- A ball bearing sits in a pocket of an aluminium plate, in a robot joint. This part keeps its outer ring down on the pocket's floor.
- Load: 300 N of thrust along the axis, either way, and a steady 75 N toward this part from the spring that preloads the shaft's bearings.
- Datum: the bearing's exposed face, z = 0. The plate's face lies at z = −0.1 mm.
- Bearing: 42 mm outside. The outer ring's face reaches in to 38.8 mm diameter; the inner ring turns at 3,030 rpm.
- Plate: three M2.5 threads, 5.5 mm deep, on a 49 mm circle at 30°, 150° and 270°.
- A circlip on the shaft turns inside a radius of 19.3 mm.
- Above, brake parts turn from z = 4.9 mm; screw heads must stay below them.
- Other parts stand on the plate beyond a radius of 30 mm.
- Yearly need: 6,000.

The part must press on a narrow ring and stay thin, because the brake turns just above it. A flat blank of spring steel, 1.21 mm thick, does that; with M2.5 cap heads it ends 3.7 mm above the bearing. At 6,000 a year a compound die pays, and it cuts bore, holes and outline in one stroke from strip that is already hard.

The bore is 40 mm. It laps the outer ring by 1 mm and stays clear of the inner ring and the circlip. A round rim of 45 mm carries three ears, 9 mm wide, out to a radius of 28 mm, each with a 2.7 mm hole.

In the pocket asked for below, a 7 mm bearing stands 0.2 mm proud of its plate, so the screws bend the ears down and the force goes into the bearing. Flush, the plate would take much of that force. Thrust and spring together push with 375 N: each screw's share is 125 N, and about 265 N where the ear's end levers on the plate.

In the plate as given, this doesn't hold every bearing. The bearing is 7 mm wide, but its tolerance lets it be 0.12 mm narrower; in a pocket 6.9 mm deep, which leaves the plate's face at z = −0.1 mm, it lies 0.02 mm below that face and isn't clamped. The plate's designer is therefore asked, before the plates are made, for a pocket 6.8 mm deep, within 0.03 mm; the narrowest bearing then stands 0.05 mm proud. That puts the plate's face at z = −0.2 mm, and the flat blank suits it as it is.

The model, in OpenSCAD:

```openscad
// Large bearing retainer.

$fn = 96;

CLEAR = 2.7;  // M2.5
RETAINER = 1.21;  // thickness
RETAINER_LAP = 1;  // inside the bearing's edge
RETAINER_RIM = 1.5;  // outside the bearing's edge
// ears of the retainer, from the bearing's edge
EARS = 3;
EAR_ANGLE = 30;
EAR_WIDE = 9;
EAR_HOLE_AT = 3.5;
EAR_END = 7;
bearing = 42;
fillet = 2;
eps = 0.01;

module around_ears() {
    for (k = [0 : EARS - 1])
        rotate(EAR_ANGLE + k * 360 / EARS)
            children();
}

module retainer_outline() {
    offset(r = fillet) offset(delta = -fillet)
        offset(r = -fillet) offset(delta = fillet)
            union() {
                circle(bearing / 2 + RETAINER_RIM);
                around_ears()
                    translate([0, -EAR_WIDE / 2])
                        square([bearing / 2 + EAR_END, EAR_WIDE]);
            }
}

module retainer() {
    difference() {
        linear_extrude(RETAINER)
            retainer_outline();
        translate([0, 0, -eps])
            cylinder(h = RETAINER + 2 * eps, r = bearing / 2 - RETAINER_LAP);
        around_ears()
            translate([bearing / 2 + EAR_HOLE_AT, 0, -eps])
                cylinder(h = RETAINER + 2 * eps, d = CLEAR);
    }
}

retainer();
```
